A hub carries the encoder disc of a servo motor on the shaft's rear end, at up to 4500 rpm, and must run true, because a fixed chip reads the disc. From the rear face of the bearing's inner ring, 7 mm inside and 11.8 mm outside, the shaft stands out 13.8 mm at 6.99 mm diameter with an M3 thread 8 mm deep in its end. The disc, 26 mm outside, 10 mm inside and 1 mm thick, must have its front face at 15.8 mm, with a ring magnet of 14 by 10 by 1.5 mm behind it, both bonded; the circuit board begins at 19.4 mm, and a fixed lip of 10.8 mm bore surrounds the hub from 8.8 to 11.9 mm. Any angle will do, and 50,000 are made a year.

Brass C360 turns fast and clean, and does not disturb the magnet. The 7 mm bore, the disc's seat and its face are cut in one chucking, so the disc follows the shaft.

The tube is 10 mm across, which clears the lip by 0.4 mm and touches only the bearing's inner ring. The bore is reamed 14.3 mm deep, 0.5 mm more than the shaft needs, so the hub seats on the bearing and never on the shaft's end.

A flange 15 mm across and 1.5 mm thick backs the disc. The seat, 9.94 mm across, leaves room for glue and for centring the disc; it is 2.6 mm high for the 2.5 mm of disc and magnet.

An M3 screw draws the hub down. Its head is countersunk flush with the top at 18.4 mm, which keeps 1 mm to the board. An M3 × 10 then has 5.4 mm in the shaft.

The part in CadQuery (millimetres):

```python
"""Disc hub. The screw in the shaft's end draws it against the rear bearing's inner ring. It may stand at any angle: the zero is stored on the board."""

import math
import cadquery as cq

LEAD_IN = 0.3  # chamfer of bores, spigots and seats
BOND = 0.06  # play of a bonded round seat
FLANGE_T = 5
STATOR_L = 29.5
BRACKET_T = 6.5
STATOR_AT = FLANGE_T
BRACKET_AT = STATOR_AT + STATOR_L
COVER_AT = BRACKET_AT + BRACKET_T
REAR_BEARING = (7, 22, 7, 11.8)
CLAMP_AT = COVER_AT + 0.2  # rear face of the bearing's inner ring, where this part has z = 0
CLEAR_M3 = 3.4
DISC_AT = 57
DISC_SEAT = 10
DISC_HUB_D = 10
DISC_FLANGE = (15, 1.5)
DISC_SEAT_H = 2.6
HUB_BORE = (14.3, 14.8)  # reamed, drilled
SUNK_HEAD = (6.72, 1.86)  # ISO 10642 M3


def lean(length, angle):
    """What a drafted wall gives way over that length."""
    return length * math.tan(math.radians(angle))


bore, tube, flange, seat, hole, c = REAR_BEARING[0] / 2, DISC_HUB_D / 2, DISC_FLANGE[0] / 2, (DISC_SEAT - BOND) / 2, CLEAR_M3 / 2, LEAD_IN
face, (reamed, drilled), rough, head = DISC_AT - CLAMP_AT, HUB_BORE, bore - 0.1, SUNK_HEAD[0] / 2
top = face + DISC_SEAT_H
hub = (
    cq.Workplane("XZ")
    .polyline([(bore + c, 0), (tube - c, 0), (tube, c), (tube, face - DISC_FLANGE[1]), (flange, face - DISC_FLANGE[1]), (flange, face), (seat, face),
               (seat, top - c), (seat - c, top), (head, top), (hole, top - head + hole), (hole, drilled + lean(rough - hole, 31)), (rough, drilled),
               (rough, reamed), (bore, reamed), (bore, c)])
    .close()
    .revolve(360, (0, 0, 0), (0, 1, 0))
)

result = hub
```
